On the robot's front wall we park a steel toggle, the end piece of a winch line, where the gripper can pick it up and put it back. Please design what it hangs on.

The wall is 12 mm thick and upright, with one 9 mm hole; an M8 x 25 screw comes through from inside. The toggle hangs upright, its axis 215 mm ahead of the wall and straight in front of that hole. It has a pin 8 mm in diameter and 90 long pointing down, under a neck 16 mm in diameter. The neck's underside should rest 9 mm above the hole's axis.

The toggle weighs about 0.1 kg, but the gripper may lean on it with 100 N in any direction. The driver aims by camera. One is built a year.

One screw hole and one resting point 215 mm away suggest a plain round bar. I use 18 mm 6061-T6, sawn to 230 mm and drilled in a jig. Its radius puts the top surface at the 9 mm asked for.

The wall end has an M8 thread 18 mm deep, and the screw grips 13 mm of it.

Near the free end, a vertical hole of 8.5 mm takes the toggle's pin with 0.25 mm of play a side. Its mouth is countersunk to 14 mm, so that a pin 3 mm off along the bar still finds its way in. Across the bar it falls short: the round top drops away and leaves the cone only 10.6 mm wide, which catches the 8 mm pin less than 2 mm off. So I ask the toggle's designer for a tapered end on the pin, from 8 mm down to 3 mm over its last 5 mm; it then finds its way in from (10.6 - 3) / 2 = 3.8 mm off. The pin stays 90 long, and the bar's hole suits it as it is. The model below shows only the bar, not the toggle. The 16 mm neck is wider than the countersink and rests on the bar.

The gripper's 100 N gives 21.5 Nm at the wall. With the thread taken off, the bar sees about 39 MPa there. The screw has to hold 21.5 Nm / 9 mm = 2.4 kN, well within an M8.

CAD program (build123d, mm):

```python
"""Toggle holder. Its wall end is at z = 0, z points ahead from the wall, and y is up."""

from math import radians, sin, tan
from build123d import *

TOGGLE_REACH = 215
PITCH = {3: 0.5, 4: 0.7, 5: 0.8, 6: 1, 8: 1.25, 10: 1.5, 12: 1.5, 16: 1.5, 20: 1.5, 25: 1.5}  # M12 to M25 are gland threads
Z = Vector(0, 0, 1)
CUT = Mode.SUBTRACT


def corners(points):
    """A closed chain through corners (x, y, size): a positive size rounds the corner, a negative one chamfers it.
    Gives (point, a point on the arc that leads to it or None)."""
    chain = []
    for k, (x, y, *size) in enumerate(points):
        here, size = Vector(x, y), size[0] if size else 0
        back, on = ((Vector(*points[(k + step) % len(points)][:2]) - here).normalized() for step in (-1, 1))
        half = radians(back.get_angle(on)) / 2
        reach = size / tan(half) if size > 0 else -size
        chain.append((here + back * reach, None))
        if size:
            chain.append((here + on * reach, here + (back + on).normalized() * (size / sin(half) - size) if size > 0 else None))
    return chain


def chained(chain):
    """The face inside a closed chain of lines and arcs."""
    edges = [
        Edge.make_three_point_arc(a, via, b) if via else Edge.make_line(a, b)
        for (a, _), (b, via) in zip(chain[-1:] + chain, chain)
        if (a - b).length > 1e-6
    ]
    face = Face(Wire(edges))
    return face if face.normal_at().Z > 0 else -face


def outline(points):
    return chained(corners(points))


def spots(points, way=Z):
    return [Location(Plane(origin=point, z_dir=way)) for point in points]


def around(count, d, z, start=0):
    return [Rot(0, 0, start + 360 * k / count) * Pos(d / 2, 0, z) * Rot(0, 90, 0) for k in range(count)]


def slab(face, z0, z1, mode=Mode.ADD, on=Plane.XY):
    extrude(on * (Pos(0, 0, z0) * face), z1 - z0, dir=on.z_dir, mode=mode)


def disc(d, z0, z1, mode=Mode.ADD, at=(0, 0), on=Plane.XY):
    slab(Pos(*at) * Face(Wire.make_circle(d / 2)), z0, z1, mode, on)


def drill(places, d, depth, blind=False, tap=False, ream=False, sink=0, recess=None):
    """Holes; a tapped one stands at its major diameter, a blind one ends in the drill's point. recess: (diameter, depth) of a counterbore."""
    mouth = [(sink, 0), (d, (d - sink) / 2)] if sink else [(recess[0], 0), (recess[0], -recess[1]), (d, -recess[1])] if recess else [(d, 0)]
    end, last = [(d, -depth)], (d, -depth)
    if blind and tap:
        last = (d - PITCH[d], -depth - 2 * PITCH[d])
        end += [(last[0], -depth), last]
    tip = (0, last[1] - 0.3 * last[0] * blind)
    cutter = Solid.revolve(Plane.XZ * outline([(across / 2, z) for across, z in [(0, 0), *mouth, *end, tip]]), 360, Axis.Z)
    add([cutter.moved(place) for place in places], mode=CUT)


def tapped(places, m, depth):
    drill(places, m, depth, blind=True, tap=True)


with BuildPart() as bar:
    disc(18, 0, TOGGLE_REACH + 15)
    tapped(spots([(0, 0, 0)], -Z), 8, 18)
    drill(around(1, 18, TOGGLE_REACH, 90), 8.5, 18, sink=14)

result = bar.part
```
